Pumping chamber of an air-cooled dry vane vacuum pump. Millimetres from the rotor axis at the front face: x right, y back, z up.
- Iron rotor 119.8 × 239.6, turning clockwise: gap 0.1 at left, 22.1 at right, 0.4 endwise. Its six graphite vanes run dry.
- End shields: eight M8 on a 180 circle, 6 mm dowels at z ±90.
- Filter housing at x −99.4: 48 mm ports at y 76, suction z −22, exhaust z −138; M8 at y 35/117, z −138/40.
- Foot bar at z −182: M8 at x −64/86, y 144.
- M12 lifting eye at (−25, 168, 139), 1.2 kN.
- Hood at the front: M6 at x −62, z 130/−160; x 133, z 111/−141. Its inside at x 83 spans z −160 to 130.
- Fan behind, drawing air through a 244 mm mouth from y 209.
- 80 kPa vacuum, 140 °C; 2,000 a year.

The 0.1 mm sealing gap decides the material. An aluminium cylinder, 100 K warmer, would outgrow the iron rotor by 60 × 0.000012 × 100 = 0.07 mm there, so this part is iron too. It is sand cast with its ducts cored in, then milled, bored and honed for the dry vanes.

The gaps give a bore of 119.8 + 0.1 + 22.1 = 142 mm, 11 mm to the right of the rotor's axis, and 240 mm long. The suction duct passes the sealing line behind 9 mm of iron and feeds a groove 16 mm deep over the top of the bore. The exhaust duct leaves at the lower left.

Nine fins stand above the barrel and nine below, 18 mm apart. At the right they end 5 to 10 mm short of the hood, which makes it their duct, and a web on the right shuts the way past them. Behind y = 162 they stay within 116 mm of the axis, to enter the fan's mouth.

CAD program (CadQuery, mm):

```python
"""Cylinder, with its origin on the rotor's axis at the front face.

Constants named _Y and _Z, LEGS, EYE_AT and the heights in PAD_SCREWS count from
the pump's front (56 mm before that face) and the floor (220 mm under the axis);
the heights in HOOD_SCREWS count from BAND_Z.
"""

from math import cos, hypot, radians, sin, tan
import cadquery as cq

PITCH = {8: 1.25, 12: 1.75}
CORE = {8: 6.8, 12: 10.2}
GAP = 1.6
DRAFT = 1
SAND_STOCK = 3
AXIS_Z = 220
BAND_Z = 205
BODY_L, SEAM_X = 264, -101  # the pump's covers, and the seam between filter housing and hood
PORT_Y, SUCTION_Z, EXHAUST_Z, PORT_D = BODY_L / 2, 198, 82, 48  # the cylinder's ports
CYL_Y, CYL_L, BORE, OFFSET, BARREL_WALL = 56, 240, 142, 11, 9  # it sweeps 2.15 litres a turn
FLANGE_D, FLANGE_T, BOLT_R, BOLT_TAP = 198, 26, 90, 15
DOWEL_SEAT = 5.99
DOWEL_IN = 10
FIN_T, FIN_PITCH, FIN_COUNT, FIN_TIPS, ARM_W = 5, 18, 9, (-150, 125), 16  # the fins nearly reach the hood, which is their duct
FIN_L, FIN_R = 162, 116  # behind FIN_L they fall to FIN_R, to enter the fan housing
DUCT_W, DUCT_H, DUCT_WALL, PAD_W, PAD_X, PAD_T = 60, 16, 8, 102, SEAM_X + GAP, 25
SUCTION_DUCT = [(-92, -47), (-69, -47), (-69, 30), (-40, 30), (-40, 69), (-92, 52)]
EXHAUST_DUCT = [(-30, -24), (-60, -24), (-60, -56), (-92, -78), (-92, -163), (-64, -163), (-62, -112), (-30, -88)]  # it opens at a volume ratio of 2.3
DUCT_SHELL = [(-96, -169), (-56, -169), (-53, -117), (-23, -94), (-21, 0), (-36, 80), (-96, 60), (-99, 0)]
CUT_OFF_X = 70  # the suction groove ends here, half a cell before the largest
PAD_SCREWS = [(side * 41, z) for side in (-1, 1) for z in (EXHAUST_Z, 260)]
FOOT_H = 30
LEG = (18, 24)
LEG_Y = 200
BAR_T = 8
LEGS = [(OFFSET + side * 75, LEG_Y) for side in (-1, 1)]
EYE_AT = (-25, 224, 359)
EYE_SHANK = 20.5
HOOD_SCREWS = [(x, side * y) for x, y in ((-62, 145), (133, 126)) for side in (-1, 1)]


def slope(length, angle=DRAFT):
    return length * tan(radians(angle))


def ring(radius, count, start=0):
    return [(radius * cos(radians(start + i * 360 / count)), radius * sin(radians(start + i * 360 / count))) for i in range(count)]


def bore(plane, points, d, depth):
    return cq.Workplane(plane).pushPoints(points).circle(d / 2).extrude(-depth)


def tap(plane, points, size, depth):
    """Threads bored to their major diameter, each with its core drilled deeper."""
    core, end = CORE[size] / 2, depth + 3 * PITCH[size]
    hole = (
        cq.Workplane("XZ")
        .polyline([(0, 0), (size / 2, 0), (size / 2, -depth), (core, -depth), (core, -end), (0, -end - slope(core, 20))])
        .close()
        .revolve(360, (0, 0, 0), (0, 1, 0))
        .val()
    )
    return cq.Workplane(plane).pushPoints(points).eachpoint(lambda loc: hole.moved(loc), True)


SHIELD_SCREWS = ring(BOLT_R, 8, 22.5)
DOWELS = ring(BOLT_R, 2, 90)


def across():
    """The workplane of the cylinder's outlines, which are extruded by 600."""
    return cq.Workplane("XZ", origin=(0, 300, 0))


def slab(outline, y0, y1):
    """A wall across the cylinder's axis, drafted up and down from the parting."""
    lean = slope(200)
    return (
        cq.Workplane("YZ", origin=(-200, 0, 0))
        .polyline([(y0, 0), (y0 + lean, -200), (y1 - lean, -200), (y1, 0), (y1 - lean, 200), (y0 + lean, 200)])
        .close()
        .extrude(400)
        .intersect(outline)
    )


def upright(x, width, low, high):
    """A bar of the cylinder's outline that is `width` wide at its further tip."""
    half = width / 2 + slope(max(high, -low))
    points = [(x + side * (half - slope(abs(z))), z) for side in (1, -1) for z in (low, 0, high)[::side]]
    return across().polyline(points).close().extrude(600).edges("|Y and (<Z or >Z)").fillet(2)


def cylinder_ducts():
    plane = cq.Workplane("XZ", origin=(0, PORT_Y - CYL_Y + DUCT_W / 2, 0))
    suction = (
        plane.center(OFFSET, 0).circle(BORE / 2 + DUCT_H).extrude(DUCT_W)
        .intersect(
            plane.center(CUT_OFF_X - BORE / 2, SUCTION_DUCT[2][1] + BORE / 2).rect(BORE, BORE).extrude(DUCT_W)
        )
        .union(plane.polyline(SUCTION_DUCT).close().extrude(DUCT_W))
        .edges("|Y").fillet(4)
    )
    exhaust = plane.polyline(EXHAUST_DUCT).close().extrude(DUCT_W).edges("|Y").fillet(4)
    return suction.union(exhaust)


def cylinder_pattern():
    port, low, high = PORT_Y - CYL_Y, DUCT_SHELL[0][1], DUCT_SHELL[-2][1]

    barrel_r = BORE / 2 + BARREL_WALL
    barrel = across().center(OFFSET, 0).circle(barrel_r).extrude(600)
    for i in range(FIN_COUNT):
        barrel = barrel.union(upright(OFFSET + (i - (FIN_COUNT - 1) / 2) * FIN_PITCH, FIN_T, *FIN_TIPS))
    barrel = (
        barrel.edges("|Y")
        .filter(lambda e: abs(e.Center().z) > 1 and hypot(e.Center().x - OFFSET, e.Center().z) < barrel_r + 1)
        .fillet(3)
    )

    flange = across().circle(FLANGE_D / 2).extrude(600)

    # they carry the hood
    arms = across().center(HOOD_SCREWS[-1][0] / 2, 0).rect(HOOD_SCREWS[-1][0], 3 * ARM_W).extrude(600)
    for x, z in HOOD_SCREWS[1::2]:
        arms = arms.union(upright(x, ARM_W - 2, *(BAND_Z - AXIS_Z + side * (z + ARM_W / 2) for side in (-1, 1))))

    shell_r = BORE / 2 + DUCT_H + DUCT_WALL
    shell = (
        across()
        .moveTo(OFFSET - shell_r, 0)
        .threePointArc((OFFSET, shell_r), (OFFSET + shell_r, 0))
        .close()
        .extrude(600)
        .union(across().polyline(DUCT_SHELL).close().extrude(600))
    )

    fan_entry = (
        cq.Workplane("XY")
        .polyline([(FIN_R, FIN_L), (2 * FIN_R, FIN_L - slope(FIN_R, 15)), (2 * FIN_R, CYL_L), (FIN_R, CYL_L)])
        .close()
        .revolve(360, (0, 0, 0), (0, 1, 0))
    )

    pattern = (
        slab(barrel, ARM_W / 2, CYL_L - FLANGE_T / 2)
        .cut(fan_entry)
        .union(slab(upright(108, 48, -146, 116), ARM_W / 2, 20))  # a web shuts the way past the fins
        .union(slab(flange, -SAND_STOCK - 2, FLANGE_T))
        .union(slab(flange, CYL_L - FLANGE_T, CYL_L + SAND_STOCK + 2))
        .union(slab(arms, -SAND_STOCK - 2, ARM_W))
        .union(slab(shell, port - DUCT_W / 2 - DUCT_WALL - 1, port + DUCT_W / 2 + DUCT_WALL + 1))
        .union(slab(upright(PAD_X + PAD_T / 2 - 2, PAD_T, low, high), port - PAD_W / 2 - 2, port + PAD_W / 2 + 2))
    )

    leg_z = FOOT_H + BAR_T - AXIS_Z - SAND_STOCK
    leg = (
        cq.Workplane("XY")
        .placeSketch(cq.Sketch().rect(*LEG).vertices().fillet(4))
        .extrude(-leg_z, taper=-DRAFT)
    )
    for x, y in LEGS:
        pattern = pattern.union(leg.translate((x, y - CYL_Y, leg_z)))

    eye_h = EYE_AT[2] - AXIS_Z + SAND_STOCK
    eye_boss = (
        cq.Workplane("XY", origin=(EYE_AT[0], EYE_AT[1] - CYL_Y, 0))
        .circle(FIN_PITCH + slope(eye_h))
        .extrude(eye_h, taper=DRAFT)
    )
    return pattern.union(eye_boss)


front = cq.Plane((0, 0, 0), (1, 0, 0), (0, -1, 0))
back = cq.Plane((0, CYL_L, 0), (1, 0, 0), (0, 1, 0))
band = cq.Plane((0, 0, BAND_Z - AXIS_Z), (1, 0, 0), (0, -1, 0))
ports = cq.Plane((PAD_X, PORT_Y - CYL_Y, -AXIS_Z), (0, -1, 0), (-1, 0, 0))
feet = cq.Plane((0, LEG_Y - CYL_Y, FOOT_H + BAR_T - AXIS_Z), (1, 0, 0), (0, 0, -1))
eye = cq.Plane((EYE_AT[0], EYE_AT[1] - CYL_Y, EYE_AT[2] - AXIS_Z), (1, 0, 0), (0, 0, 1))

# five machined faces
machined = cq.Workplane("XY", origin=(PAD_X, 0, FOOT_H + BAR_T - AXIS_Z)).box(
    300, CYL_L, EYE_AT[2] - FOOT_H - BAR_T, centered=False
)

cylinder = (
    cylinder_pattern()
    .cut(cylinder_ducts())
    .intersect(machined)
    .cut(bore(front, [(OFFSET, 0)], BORE, CYL_L))
)
for end in (front, back):
    cylinder = cylinder.cut(tap(end, SHIELD_SCREWS, 8, BOLT_TAP)).cut(bore(end, DOWELS, DOWEL_SEAT, DOWEL_IN + 2))
cylinder = (
    cylinder.cut(bore(band, HOOD_SCREWS, 6, ARM_W))
    .cut(bore(ports, [(0, SUCTION_Z), (0, EXHAUST_Z)], PORT_D, 2 * DUCT_WALL))
    .cut(tap(ports, PAD_SCREWS, 8, BOLT_TAP))
    .cut(tap(feet, [(x, 0) for x, _ in LEGS], 8, BOLT_TAP))
    .cut(tap(eye, [(0, 0)], 12, EYE_SHANK + 3.5))
)

result = cylinder
```
